End cover of a twin-cylinder rotary actuator; it takes the air ports and end stops. Datum: x from the mid-plane, z up from the base, depth from the sealing face, in mm.

- Body, 70 × 40, not to be overhung: cylinders 21 at (±16.5, 18.5); passages 3 at (±26.7, 29); M5 holes at (±12.75, 34.4), (±27.3, 5.6); dowels 2.5 at (±21.5, 3.5), 4 proud.
- Gasket: groove 1.8 × 1.4, radius 11.9 round each cylinder, 6.1 round each port.
- Ports: G1/8 at (±25, 32), 8 of full thread, each feeding its cylinder and passage, throttled. M5 side ports at z 33.5 must work with these plugged.
- Shock absorbers: M10 × 1 at (±14.5, 18.5), 405 N outward; sealing washers 18.
- Switch leads leave at x ±32.8, z 11.3 and 25.2.
- 0.6 MPa; 20,000 a year.

Die-cast A380 suits this part: at 20,000 a year the die forms chambers, pockets and cored holes that would be slow to mill. Both faces are then milled, because the gasket seals on one and the fittings and washers on the other.

The port sets the thickness of 12 mm. Its drilling is 10.8 deep and leaves a 1.2 mm floor. The cover's thread for the absorber runs through all 12 mm. At full swing the absorber's own thread starts 1.5 mm out from the sealing face, so about 10 mm engages, and 405 N shears it with only 405 / (π × 9 × 10 / 2) = 2.9 MPa.

A plug in the end port would shut off the side port. Two 7 mm bays at the foot of the port's wall lead air round it. Two 1.3 mm throttles lead on, one from a bay to the cylinder and one from the port's floor to the passage.

Pockets keep the casting's walls even. Open notches at the sides let the switch leads out.

CAD program (build123d, mm):

```python
"""Port cover: x from the mid-plane, y up from the base (the brief's z), z outward from the sealing face (the brief's depth)."""

from math import atan2, cos, degrees, radians, sin, tan
from build123d import *

M5 = (5, 0.8, 4.2)
M10_FINE = (10, 1, 9)
G_EIGHTH = (9.728, 0.907, 8.8)  # ISO 228 G1/8
m5_clear = 5.5
edge_break = 0.3
body_w = 70
body_h = 40
bore_d, bore_x, bore_z = 21, 16.5, 18.5
passage_x = 26.7
passage_z = 29
groove_x = 32.8
groove_zs = (11.3, 25.2)
cover_w = 69.6
cover_t = 12
cover_corner = 1.2
cover_round = 0.5
outer_draft, core_draft, face_stock = 1, 3, 0.7
notch_d = 4.4
upper_screw_x, lower_screw_x, screw_inset = 12.75, 27.3, 5.6
cover_screws = [(side * x, z) for x, z in ((upper_screw_x, body_h - screw_inset), (lower_screw_x, screw_inset)) for side in (-1, 1)]
cover_cbore_d, cover_cbore_depth, cover_cbore_break = 9.2, 5.5, 0.15
cover_pin_d, cover_pin_x, cover_pin_z = 2.5, 21.5, 3.5  # two dowels, between edge and gasket groove, keep the gasket's beads on their lands
cover_pins = [(side * cover_pin_x, cover_pin_z) for side in (-1, 1)]
cover_pin_hole_d = cover_pin_d + 0.07
port_cover_h, outer_stock = 39.6, 0.3  # its outer face is milled: the ports and the absorbers' washers seal on it
core_stock = 0.5
pocket_depth, side_pocket_depth, pocket_corner = 8.5, 6, 1.1
side_pocket = [(30.7, 15), (33.3, 15), (33.3, 21.3), (30.7, 21.3)]
port_pockets = [[(0, 20.8), (2.3, 20.8), (4.3, 26), (7, 29.5), (7, 37.5), (0, 37.5)],
                [(0, 1.8), (16.5, 1.8), (16.5, 4.5), (11.5, 4.5), (4.6, 10.5), (2.3, 16.2), (0, 16.2)]]
bead_groove_w = 1.8
bead_groove_depth = 1.4
bead_r, port_bead_r, bead_neck_r = 11.9, 6.1, 6  # the port gasket's path round a bore and round its port
chamber_r, absorber_boss_d, chamber_wall = 9.8, 13.2, 1.2
port_x, port_z = 25, 32
port_thread, port_drill = 9.4, 10.8  # ISO 16030 G1/8: a flat 15 across, and 8 of full thread behind the tap's lead
bay_d, bay_h, bay_offset = 7, 3, 2.7
toward_side_port, toward_bore = 20, degrees(atan2(bore_z - port_z, bore_x - port_x))
throttle_d, throttle_offset = 1.3, 5.5  # one throttle into the near bore, one into the passage
side_port_z, side_port_out, side_seat_x, side_seat_d, side_thread = 33.5, 6.5, 34.4, 8.5, 5.5
side_ports = [Pos(side * side_seat_x, side_port_z, side_port_out) * Rot(0, side * 90, 0) for side in (-1, 1)]
absorber_x = 14.5
dowel_depth = 5
ON_BASE = (Align.CENTER, Align.CENTER, Align.MIN)
HANGING = (Align.CENTER, Align.CENTER, Align.MAX)


def polar(r, angle):
    return r * cos(radians(angle)), r * sin(radians(angle))


def tapped_hole(thread, thread_depth, drill_depth):
    """A countersunk thread and its tap drill, at the active locations."""
    major, _, core = thread
    CounterSinkHole(major / 2, major / 2 + edge_break, thread_depth, 90)
    Cylinder(core / 2, drill_depth, align=HANGING, mode=Mode.SUBTRACT)


def mouth_chamfer(d):
    """A 45 degree chamfer on a hole's mouth, at the active locations."""
    Cone(d / 2, d / 2 + edge_break, edge_break, align=HANGING, mode=Mode.SUBTRACT)


def dowel_hole(d):
    """A reamed, chamfered hole for a parallel pin, at the active locations."""
    Cylinder(d / 2, dowel_depth, align=HANGING, mode=Mode.SUBTRACT)
    mouth_chamfer(d)


def rounded_pockets(halves, whole=()):
    with BuildSketch() as pockets:
        for corners in halves:
            Polygon(*corners, align=None)
        mirror(about=Plane.YZ)
        for corners in whole:
            Polygon(*corners, align=None)
        fillet(pockets.vertices(), pocket_corner)
    return pockets.sketch


def cored_hole(d, depth):
    """A drafted hole that leaves stock for a drill of d, at the active locations."""
    mouth = d / 2 - core_stock
    Cone(mouth - depth * tan(radians(core_draft)), mouth, depth, align=HANGING, mode=Mode.SUBTRACT)


def cover_blank(height, stock=0.0):
    """The casting before its own pockets and ports: drafted outline, switch notches, rounded face (with that stock), cored screw holes and side pockets."""
    with BuildPart() as blank:
        with BuildSketch(Plane.XY.offset(-face_stock)) as outline:
            with Locations((0, body_h / 2)):
                RectangleRounded(cover_w, height, cover_corner)
            with Locations([(side * (groove_x + notch_d / 2), z) for side in (-1, 1) for z in groove_zs]):
                SlotCenterToCenter(notch_d, notch_d, mode=Mode.SUBTRACT)
            lips = outline.vertices().filter_by_position(Axis.Y, groove_zs[0] - notch_d, groove_zs[1] + notch_d)
            fillet([v for v in lips if abs(v.X) > groove_x + 1], 0.8)
        extrude(amount=cover_t + stock + face_stock)
        draft(blank.faces().filter_by(Plane.XY, reverse=True), Plane.XY.offset(-face_stock), outer_draft)
        fillet(blank.faces().sort_by(Axis.Z)[-1].edges(), cover_round)
        with Locations([(x, y, cover_t + stock) for x, y in cover_screws]):
            cored_hole(cover_cbore_d - 0.4, cover_cbore_depth + stock - face_stock)
        with Locations([Pos(x, y, -face_stock) * Rot(180, 0, 0) for x, y in cover_screws]):
            cored_hole(m5_clear, cover_t - cover_cbore_depth + 2 * face_stock)
        add(die_core(rounded_pockets([side_pocket]), side_pocket_depth), mode=Mode.SUBTRACT)
    return blank.part


def die_core(sketch, depth, start=-face_stock):
    """The drafted die steel that forms a pocket from start down to depth under the sealing face."""
    root = Plane.XY.offset(start)
    with BuildPart() as cores:
        for face in (root * sketch).faces():
            with BuildPart() as core:
                extrude(face, depth - start, dir=(0, 0, 1))
                draft(core.faces().filter_by(Plane.XY, reverse=True), root, core_draft)
                fillet(core.faces().sort_by(Axis.Z)[-1].edges(), cover_round)
    return cores.part


def tied_loops(outside, inside, tie):
    """The two loops between those outlines, joined in the middle by a tie of that size."""
    with BuildSketch() as loops:
        add(outside)
        with Locations((0, bore_z)):
            Rectangle(*tie)
        add(inside, mode=Mode.SUBTRACT)
    return loops.sketch


def port_rooms(grow):
    """Two rooms, each round a bore and its port; grow is measured from the port gasket's path."""
    with BuildSketch() as rooms:
        for centre, r in (((bore_x, bore_z), bead_r), ((port_x, port_z), port_bead_r)):
            with Locations(centre):
                Circle(r + bead_neck_r)
        offset(amount=grow - bead_neck_r)
        mirror(about=Plane.YZ)
    return rooms.sketch


def port_bead(width):
    """The port gasket's loops."""
    return tied_loops(port_rooms(width / 2), port_rooms(-width / 2), (2 * bore_x, width))


def by_ports(r, angle):
    """The place at r and angle from the right port, and its mirror image."""
    dx, dz = polar(r, angle)
    return [(side * (port_x + dx), port_z + dz) for side in (-1, 1)]


def faced_cover(casting):
    """A casting cut to its thickness, with the holes for its screws and dowels."""
    with BuildPart() as cover:
        add(casting)
        Box(2 * body_w, 2 * body_w, cover_t, align=ON_BASE, mode=Mode.INTERSECT)
        with Locations([(x, y, cover_t) for x, y in cover_screws]):
            CounterSinkHole(cover_cbore_d / 2, cover_cbore_d / 2 + cover_cbore_break, cover_cbore_depth, 90)
            Hole(m5_clear / 2)
        with Locations([Pos(x, y) * Rot(180, 0, 0) for x, y in cover_pins]):
            dowel_hole(cover_pin_hole_d)
    return cover.part


def port_cover_casting():
    outer = cover_t + outer_stock
    # An air chamber round each absorber's boss, walled off from the port's bay
    with BuildSketch() as chambers:
        with Locations((bore_x, bore_z)):
            Circle(chamber_r)
        with Locations((absorber_x, bore_z)):
            Circle(absorber_boss_d / 2, mode=Mode.SUBTRACT)
        with Locations((absorber_x - 2.5, bore_z)):
            Rectangle(bore_d, bore_d, align=(Align.MAX, Align.CENTER), mode=Mode.SUBTRACT)
        with Locations(by_ports(bay_offset, toward_bore)):
            Circle(bay_d / 2 + chamber_wall, mode=Mode.SUBTRACT)
        fillet(chambers.vertices(), pocket_corner)
        mirror(about=Plane.YZ)
    with BuildPart() as casting:
        add(cover_blank(port_cover_h, outer_stock))
        add(die_core(rounded_pockets(port_pockets), pocket_depth), mode=Mode.SUBTRACT)
        add(die_core(chambers.sketch, pocket_depth), mode=Mode.SUBTRACT)
        for side in (-1, 1):
            with Locations((side * port_x, port_z, outer)):
                cored_hole(G_EIGHTH[2], port_drill + outer_stock - face_stock)
            with Locations(Pos(side * absorber_x, bore_z, outer), Pos(side * absorber_x, bore_z, -face_stock) * Rot(180, 0, 0)):
                cored_hole(M10_FINE[2], (outer + face_stock) / 2)
    return casting.part


faced, groove = faced_cover(port_cover_casting()), port_bead(bead_groove_w)
bay_z = cover_t - port_thread
with BuildPart() as cover:
    add(faced)
    extrude(groove, bead_groove_depth, dir=(0, 0, 1), mode=Mode.SUBTRACT)
    with Locations((0, 0, cover_t)):
        with Locations((-absorber_x, bore_z), (absorber_x, bore_z)):
            tapped_hole(M10_FINE, cover_t, cover_t)
        with Locations((-port_x, port_z), (port_x, port_z)):
            tapped_hole(G_EIGHTH, port_thread, port_drill)
    with Locations([(x, y, bay_z) for angle in (toward_side_port, toward_bore) for x, y in by_ports(bay_offset, angle)]):
        Cylinder(bay_d / 2, bay_h, align=ON_BASE, mode=Mode.SUBTRACT)
    with Locations((-passage_x, passage_z), (passage_x, passage_z), *by_ports(throttle_offset, toward_bore)):
        Cylinder(throttle_d / 2, bay_z, align=ON_BASE, mode=Mode.SUBTRACT)
    # Spot-faced M5 side ports, which open into the end ports' bays
    with Locations(side_ports):
        Cylinder(side_seat_d / 2, 1, align=ON_BASE, mode=Mode.SUBTRACT)
        tapped_hole(M5, side_thread, side_seat_x - port_x)

result = cover.part
```
